A steadying rod in a robot's lift needs a pivot that stands out from the side of an aluminium block. The block is 25 mm thick, with a 20 mm bore straight through. Counting from its outer face, the rod's lined 20 mm bore occupies the space from 5.0 to 21.5 mm outward. The rod swings about 12 degrees with each lift, runs dry, and pulls across the shaft with up to 5 kN. The shaft must go in from the outside and be held against moving either way. Two per robot make 800 a year.

I make this a stepped pin, turned from 42CrMo4 and 55.5 mm long. A collar of 28 mm, 4.8 mm thick, seats on the block's outer face and sets the rod's distance. A circlip at the block's inner face keeps the collar there, and a second one outside the rod keeps the rod on. Both grooves suit standard 20 mm clips, and both bearing lengths are ground to 19.96 mm.

The rod's middle stands 13.3 mm from the block's face, so 5 kN bends the pin there with 66 N m. A 20 mm section carries that at 85 MPa. The outer groove lies beyond the rod, where there is no bending.

Only the length under the rod is hardened, since the rest doesn't move in the block.

The part in CadQuery (millimetres):

```python
"""Short shaft. Its axis is z, which points outward from the robot's middle: the block's inner face is at z = 77 and its outer face at z = 102."""

import cadquery as cq

PIN_D = 20
BUSH_FLANGE = 1.5
PLAY = 0.2
RUN = 0.04
LINK_T = 15
BLOCK_X = 77
BLOCK_T = 25
ROD_X = 108.5
GROOVE_W = 1.3
COLLAR_D = 28
INNER_END = BLOCK_X - 4.5
OUTER_END = 128


def groove(z, d=PIN_D, deep=0.5):
    """A circlip's groove from z upward, to DIN 471."""
    return cq.Workplane("XY", origin=(0, 0, z)).circle(d / 2 + 1).circle(d / 2 - deep).extrude(GROOVE_W)


ROD_CLIP = ROD_X + LINK_T + PLAY
SHORT_CLIP = BLOCK_X - 0.1 - GROOVE_W
COLLAR_X = BLOCK_X + BLOCK_T

collar = (
    cq.Workplane("XY", origin=(0, 0, COLLAR_X))
    .circle(COLLAR_D / 2)
    .extrude(ROD_X - BUSH_FLANGE - PLAY - COLLAR_X)
)

result = (
    cq.Workplane("XY", origin=(0, 0, INNER_END))
    .circle((PIN_D - RUN) / 2)
    .extrude(OUTER_END - INNER_END)
    .faces("<Z or >Z")
    .edges()
    .chamfer(1)
    .union(collar)
    .cut(groove(SHORT_CLIP))
    .cut(groove(ROD_CLIP))
)
```
